Racing pedals are bolted down through a 4 mm steel floor and need strong threads beneath it. Each pedal has a 5 mm base with two M8 × 25 screws, 210 mm apart, which ends 15 mm ahead of the front screw, and the brake's pad is pressed forward with 2 kN, 170 mm above the floor. Under the floor, two welded crossbars leave a clear gap of 470 mm. Sixteen holes in the floor run along it at 30 mm pitch, the first 10 mm from a crossbar. The pedal must go to any of them without a loose nut. 120 pieces a year, to be welded in.

Pressing the pad tips the pedal about its front edge, 225 mm ahead of the rear screw, so that screw pulls with 2,000 × 170 / 225 = 1.5 kN. One bar with a thread under every hole takes this anywhere along the row.

I saw 20 × 25 mm flat bar to 470 mm, so it fits between the crossbars and is welded to both. It stands 25 mm high. After base and floor, the M8 screw has 16 mm of thread, twice its diameter.

At the worst hole the bar bends by about 180 N m. With the hole taken out, 12 mm of width remains, a modulus of 1,250 mm³ and 145 MPa, so I choose S355. The sixteen M8 threads go right through, which makes tapping easy and lets dirt fall out.

The part in FreeCAD (millimetres):

```python
"""Pedal rail."""

import FreeCAD as App
import Part
from FreeCAD import Vector

PEDAL_BAR, PEDAL_RAIL_H = 20, 25  # bars across that floor and two tapped rails along it
PEDAL_HOLES = (-45, 165)
PEDAL_REACH, PEDAL_PITCH = (1300, 1540), 30  # for drivers of 1.5 to 1.95 m


def drilling(holes):
    """Cylinders for holes given as (place, diameter, depth); each goes down z from its place."""
    return [Part.makeCylinder(d / 2, depth + 1, place - Vector(0, 0, depth)) for place, d, depth in holes]


PEDAL_ROW = range(PEDAL_REACH[0] + PEDAL_HOLES[0], PEDAL_REACH[1] + PEDAL_HOLES[1] + 1, PEDAL_PITCH)
PEDAL_RAIL_Y, PEDAL_RAIL_L = (PEDAL_ROW[0] + PEDAL_ROW[-1]) / 2, PEDAL_ROW[-1] - PEDAL_ROW[0] + PEDAL_BAR
PEDAL_TAPS = [(Vector(y - PEDAL_RAIL_Y, 0, PEDAL_RAIL_H / 2), 8, PEDAL_RAIL_H + 1) for y in PEDAL_ROW]

rail = Part.makeBox(PEDAL_RAIL_L, PEDAL_BAR, PEDAL_RAIL_H,
                    Vector(-PEDAL_RAIL_L / 2, -PEDAL_BAR / 2, -PEDAL_RAIL_H / 2))
rail = rail.cut(drilling(PEDAL_TAPS))

result = rail
Part.show(result)
```
